The output of a strain wave drive in a robot's joint. This part links the gear's flexible cup, the main bearing's inner ring and the arm's next link. z = 0 is the bearing's front face.

- Bearing inner ring: bore 30 mm, z = 0 to 10, outside 39.5 mm
- Cup, bottom 3 mm thick, seated at z = 11.5: 10 mm pilot bore, six clearance holes for M5 on 19 mm, two 3 mm pin holes on 21.5 mm
- Next link: bears on the ring's front face, and its spigot enters the ring by 1.5 mm. Four clearance holes for M4 on 21.5 mm, 60° either side of the pins. The same pins reach 5 mm into it.
- A 7 mm cable tube is bonded in on the axis.

Torque: 45 N m from the motor, 54 N m when the brake holds. The ring must be gripped without play, whatever its exact width. Forty a year.

Twelve holes have to fit in a 30 mm hub. I alternate them every 30°: M5 for the cup, M4 for the link and two reamed holes for the pins. Neighbouring M5 and M4 threads are only 0.9 mm apart, so the hub is 7075-T6 and not a softer alloy. It is turned, then drilled, tapped and reamed.

A flange of 38.5 mm, 1.5 mm thick, stands behind the bearing's inner ring and stays inside its 39.5 mm outside. The front end stops at z = 1.7, which leaves 0.2 mm to the link's spigot. The link's screws therefore squeeze the ring and never bottom on the hub.

The two pins run through cup, hub and link. If they took 54 N m alone, each would press with 54 / 0.0215 = 2,510 N. On 3 x 9.8 mm of hub that is 85 MPa on average. The shorter seats are pressed harder: 279 MPa on 3 x 3 mm of cup, and 167 MPa on 3 x 5 mm of link. A 9.97 mm pilot centres the cup, and the 7.05 mm bore leaves room for the tube's adhesive.

The model, in build123d:

```python
"""Output hub 17."""

from dataclasses import dataclass
from math import cos, radians, sin
from build123d import *

SLIP, BOND, RING_GRIP = 0.03, 0.05, 0.01  # play of a pilot, play of a bonded seat, grip on a bearing's outer ring
PIN_PLAY = 0.02  # a drive pin is set in the hub with retaining compound, and the cup goes over it before that cures
CLAMP_GAP = 0.2  # stays open under the link that clamps a crossed roller bearing, and under the plate too in a drive with no shim behind the outer ring, so that their screws squeeze its rings at any width
ROLLER_SHIM = 0.5
SHIM, ROTOR_PLAY = 0.45, 0.05  # the shim behind a rotor's rear bearing is picked to leave this play, so the gear's thrust meets a shoulder both ways
LEAD = 0.3  # lead-in chamfers


@dataclass(frozen=True)
class Bearing:
    name: str
    bore: float
    d: float
    width: float
    split: float  # outside of the inner ring
    grams: float = 0

    @property
    def seat(self): return self.d - RING_GRIP
    @property
    def sliding_seat(self): return self.d + RING_GRIP


ROLLER_30 = Bearing("crossed roller bearing RB3010 UU, 30 x 55 x 10", 30, 55, 10, 39.5, 120)
BALL_6801 = Bearing("BEARING 6801", 12, 21, 5, 14.9)  # the sealed kind, 2RS


@dataclass(frozen=True)
class Gear:
    """A cup-type strain wave set. z = 0 is the cup's bottom."""
    size: int
    ratio: int
    grams: float
    cup_d: float
    length: float
    boss: float  # thickness of the cup's bottom
    pilot: float
    cup_pcd: float
    cup_screw: float
    cup_screws: int
    pin_pcd: float  # two dowels in the cup's bottom
    pin: float
    pin_length: float
    spline_d: float
    spline_width: float
    spline_pcd: float
    screw: float
    screws: int
    bore: float  # of the wave generator, H7
    wave_width: float = 5.5

    @property
    def spline_at(self): return self.length - self.spline_width
    @property
    def wave_end(self): return self.length - 0.7
    @property
    def wave_seat(self): return self.bore + (0.03 if self.bore > 8 else 0.02)  # as ground, js5: the loosest fit passes four times the motor's or brake's torque
    @property
    def room(self): return self.cup_d + 2.4  # the housing's bore round the cup
    @property
    def cup_points(self): return circle(self.cup_pcd, self.cup_screws, 180 / self.cup_screws)
    @property
    def spline_points(self): return circle(self.spline_pcd, self.screws, 180 / self.screws)
    @property
    def pin_points(self): return circle(self.pin_pcd, 2)
    @property
    def pin_seat(self): return self.pin + PIN_PLAY
    @property
    def link_points(self): return circle(self.pin_pcd, 2, 60) + circle(self.pin_pcd, 2, 120)  # the next link's screws share the dowels' circle


GEAR_17 = Gear(17, 120, 150, 43.2, 26.5, 3, 10, 19, 5, 6, 21.5, 3, 18, 60, 6.5, 54, 3, 12, 11)


@dataclass(frozen=True)
class Motor:
    """A frameless motor. z = 0 is the front of the winding."""
    watts: int
    grams: float
    d: float
    gap_d: float
    stack: float
    turns: float  # overhang of the winding
    bore: float

    @property
    def length(self): return self.stack + 2 * self.turns
    @property
    def seat(self): return self.bore - SLIP  # the rotor is bonded on it


MOTOR_48 = Motor(80, 100, 48, 31, 9, 4, 14)


@dataclass(frozen=True)
class Brake:
    name: str
    d: float
    torque: float
    watts: int
    grams: float


BRAKE_46 = Brake("46", 46, 0.45, 7, 90)
BRAKE_LENGTH = 10
CARRIER_LENGTH = 6.7
TUBE_D = 7
SPIGOT = 1.5
HUB_FLANGE = 1.5


@dataclass(frozen=True)
class Drive:
    """z = 0 is the mounting face, and z runs back through gear, motor, brake and encoder."""
    gear: Gear
    motor: Motor
    roller: Bearing
    ball: Bearing
    d: float
    mount_pcd: float
    cup_screw_length: float
    hub_screw: tuple  # size and length of those that hold the next link
    seal: tuple  # bore, outside
    tuck: float  # how far the rotor's bearings stand inside the winding
    cover: float  # thickness of the rear cover
    brake: Brake
    shim: float = 0  # room behind the crossed roller bearing's outer ring

    @property
    def size(self): return self.gear.size
    @property
    def housing_at(self): return 0 if self.shim else CLAMP_GAP
    @property
    def shoulder(self): return self.roller.width + self.shim
    @property
    def mount_points(self): return [(x, y) for x, y in circle(self.mount_pcd, self.gear.screws) if abs(x) > 1]  # on y stand the clocking pin and the stop's lug
    @property
    def cup_at(self): return self.roller.width + HUB_FLANGE
    @property
    def spline_at(self): return self.cup_at + self.gear.spline_at
    @property
    def gear_end(self): return self.cup_at + self.gear.length
    @property
    def ball_at(self): return self.gear_end + 1
    @property
    def motor_at(self): return self.ball_at + self.ball.width + 0.5 - self.tuck
    @property
    def cover_at(self): return self.motor_at + self.motor.length + 0.5
    @property
    def back(self): return self.cover_at + self.cover
    @property
    def screw_seat(self): return self.cover_at + 3
    @property
    def rear_ball_at(self): return self.cover_at - self.tuck - SHIM - ROTOR_PLAY
    @property
    def encoder_at(self): return self.back + BRAKE_LENGTH
    @property
    def end(self): return self.encoder_at + CARRIER_LENGTH
    @property
    def waist(self): return self.gear.spline_d + (0 if self.tuck else 4)
    @property
    def shaft_at(self): return self.cup_at + self.gear.wave_end - self.gear.wave_width


DRIVE_17 = Drive(GEAR_17, MOTOR_48, ROLLER_30, BALL_6801, 67, 61, 12, (4, 20), (38, 48), 3, 3, BRAKE_46, ROLLER_SHIM)
DOWN = (Align.CENTER, Align.CENTER, Align.MAX)


def corners(profile):
    """A turned section (diameter, z, and a chamfer if the corner has one) as points (r, z)."""
    points, out = [Vector(p[0] / 2, p[1]) for p in profile], []
    for k, (point, given) in enumerate(zip(points, profile)):
        if len(given) > 2:
            out += [point + (other - point).normalized() * given[2] for other in (points[k - 1], points[(k + 1) % len(points)])]
        else:
            out.append(point)
    return [(p.X, p.Y) for p in out]


def turned(profile, mode=Mode.ADD, at=Location()):
    with BuildSketch(Plane.XZ) as section:
        with BuildLine():
            Polyline(*corners(profile), close=True)
        make_face()
    add(at * Solid.revolve(section.sketch.face(), 360, Axis.Z), mode=mode)


def on_top(points, z=0):
    return [Pos(x, y, z) for x, y in points]


def circle(pcd, count, start=0):
    return [(pcd / 2 * cos(a), pcd / 2 * sin(a)) for a in (radians(start + 360 * k / count) for k in range(count))]


def drilled(spots, d, depth):
    """Each spot's z points out of the face."""
    with Locations(*spots):
        Cylinder(d / 2, depth, align=DOWN, mode=Mode.SUBTRACT)


def hub_section(gear, roller, bore):
    cup_at = roller.width + HUB_FLANGE
    end = cup_at + gear.boss - 0.4
    return [(bore, SPIGOT + CLAMP_GAP), (roller.bore, SPIGOT + CLAMP_GAP, LEAD), (roller.bore, roller.width), (roller.split - 1, roller.width), (roller.split - 1, cup_at), (gear.pilot - SLIP, cup_at), (gear.pilot - SLIP, end, LEAD), (bore, end, LEAD) if bore else (0, end)]


def hub_holes(gear, roller, link_screw):
    cup_at = roller.width + HUB_FLANGE
    for points, d in ((gear.cup_points, gear.cup_screw), (gear.link_points, link_screw), (gear.pin_points, gear.pin_seat)):
        drilled(on_top(points, cup_at), d, cup_at - SPIGOT)


drive = DRIVE_17

with BuildPart() as hub:
    turned(hub_section(drive.gear, drive.roller, TUBE_D + BOND))
    hub_holes(drive.gear, drive.roller, drive.hub_screw[0])

result = hub.part
```
